- Carries electronics in a mowing robot's control box and takes heat from a motor driver. One design for the left and right places; 300 a year.
- Datum: centre of the mounting area, looking at its face.
- Four rubber mounts with M6 studs, 18 mm long: 110 left and right, at 88 below and 58 above.
- Both places hold a motor driver, 132 × 92 mm, with four M4 screws on 150 × 70.
- The right place also holds a circuit board, 140 × 92 mm, on six M4 posts: three columns 64 apart, two rows 80 apart.
- The left place holds two modules instead, 56 × 62 mm, each with two M4 screws 80 apart, one above the other.
- Free room: 145 to either side, 125 below, 113 above.
- Air passes behind; vibration from engine and tracks.

Heat and threads both ask for thickness. I choose 6 mm aluminium 5052, which spreads the driver's heat to the air behind and gives M4 screws about eight turns without inserts. The plate is 250 × 220 mm and weighs about 0.9 kg.

The driver sits low, centred 52 mm below the datum. The other electronics sit 58 mm above it. The mounts' studs pass through 6.6 mm holes near the side edges, clear of both.

One hole pattern serves both places. The board's six posts form three columns, and the outer two columns, 128 mm apart, match the screws of the two modules. Ten M4 threads cover every case, so there is no left or right plate to mix up.

The outline is laser-cut with 8 mm corners; holes are drilled and tapped. The metal stays bare, since the box is dry and the driver's heat passes best into a bare seat. Paint on the free faces would help them radiate, but the seat would then have to be masked, so I leave it out.

CAD program (CadQuery, mm):

```python
"""Driver plate. Carries a motor driver and spreads its heat."""

import cadquery as cq

SIDES = (-1, 1)  # left, right
CLEAR = {4: 4.5, 5: 5.5, 6: 6.6, 8: 9, 10: 11, 12: 13.5}  # clearance holes, ISO 273 medium
GEAR_PLATE = (250, 220)
GEAR_T = 6
BUFFER_AT = [(u, v) for u in (-110, 110) for v in (-88, 58)]
DRIVER_V, DRIVER_HOLES = -52, (150, 70)
BOARD_V = 58
BOARD_HOLES = (128, 80)


def grid(w, h, centre=(0, 0)):
    return [(centre[0] + i * w / 2, centre[1] + j * h / 2) for i in SIDES for j in SIDES]


BOARD_SCREWS = grid(*BOARD_HOLES) + [(0, s * BOARD_HOLES[1] / 2) for s in SIDES]
BOARD_POSTS = [(u, BOARD_V + v) for u, v in BOARD_SCREWS]
GEAR_TAPS = grid(*DRIVER_HOLES, (0, DRIVER_V)) + BOARD_POSTS


plate = (
    cq.Workplane("XY")
    .box(*GEAR_PLATE, GEAR_T, centered=(True, True, False))
    .edges("|Z")
    .fillet(8)
    .faces(">Z")
    .workplane(origin=(0, 0, 0))
    .pushPoints(BUFFER_AT)
    .hole(CLEAR[6])
    .pushPoints(GEAR_TAPS)
    .hole(4)  # M4
)

result = plate
```
